A light-tight cabinet has a sideways-running curtain door made of linked upright slats, 19 in each cabinet and 5,700 a year. Their ends run in facing grooves, 7 mm wide and 7 deep, whose floors are 307.8 mm apart. The grooves are straight, then turn 90 degrees at 40 mm centre-line radius, with the chamber on the inside of the curve. Each slat links to the next, and the first to a wider lead slat that takes the same joint. The links must pass no light, must bend freely round the corner and must carry a 20 N pull along the curtain. Wet gloves and buffer drips reach the door.

The joint has to be the same along the whole height, which is what an extrusion gives: a 3.8 mm bead on one edge and a 4.3 mm socket on the other. The socket's mouth is about 2.6 mm wide, so the bead cannot pull out sideways; slats are slid together endways. At 5,700 a year the die is worth buying. I use 6063-T6, sawn to 306.4 mm for 1.4 mm of end play, and anodised against buffer.

Pitch is 20 mm. On a 40 mm radius each joint bends 2 x asin(10 / 40) = 29 degrees, and the socket lets the neck swing to 36.

In the curve the slat's middle lies 1.27 mm inside the groove's line. The back face is therefore only 2 mm from the joint's centre: 3.27 mm fits the groove's 3.5 mm half width, while a full 3.2 mm would jam. A hollow with 1 mm walls front and back saves metal.

The part in CadQuery (millimetres):

```python
"""Slat."""

import cadquery as cq

FOOT_H = 12
T = 1.21
FLOOR = FOOT_H + T
TRACK_H = 12
GROOVE_D = 7
SHELF = 331
PITCH = 20
END_PLAY = 1.4
SLAT_T, SLAT_BACK, SLAT_WALL, HOLLOW_Y, HOLLOW_L = 6.4, 2, 1, 10.8, 12
BEAD, SOCKET, NECK, SHOULDER, SWING = 3.8, 4.3, 1.1, 3.7, (-6, 36)
SLAT_Z = FLOOR + TRACK_H - GROOVE_D
SLAT_L = SHELF - TRACK_H + GROOVE_D - SLAT_Z - END_PLAY


def socket_room():
    """Takes the next slat's bead and lets its neck swing."""
    swing = (
        cq.Workplane("XY")
        .polyline([(-0.6, 0), (0.6, 0), (2.4, 4.5), (-2.4, 4.5)])
        .close()
        .extrude(SLAT_L)
        .rotate((0, 0, 0), (0, 0, 1), -sum(SWING) / 2)
    )
    return cq.Workplane("XY").circle(SOCKET / 2).extrude(SLAT_L).union(swing)


core = SLAT_T / 2 + SLAT_BACK - 2 * SLAT_WALL
hollow = (
    cq.Workplane("XY")
    .center((SLAT_BACK - SLAT_T / 2) / 2, HOLLOW_Y)
    .rect(core, HOLLOW_L)
    .extrude(SLAT_L)
    .edges("|Z")
    .fillet(0.6)
)
bead = cq.Workplane("XY").circle(BEAD / 2).extrude(SLAT_L)
neck = cq.Workplane("XY").center(0, SHOULDER / 2).rect(NECK, SHOULDER).extrude(SLAT_L)
head = cq.Workplane("XY").center(0, PITCH).circle(SLAT_T / 2).extrude(SLAT_L)

slat = (
    cq.Workplane("XY")
    .polyline([(-SLAT_T / 2, SHOULDER), (SLAT_BACK, SHOULDER), (SLAT_BACK, PITCH), (-SLAT_T / 2, PITCH)])
    .close()
    .extrude(SLAT_L)
    .edges("|Z and <Y")
    .fillet(1)
    .union(neck)
    .union(bead)
    .union(head)
    .cut(socket_room().translate((0, PITCH, 0)))
    .cut(hollow)
)

result = slat
```
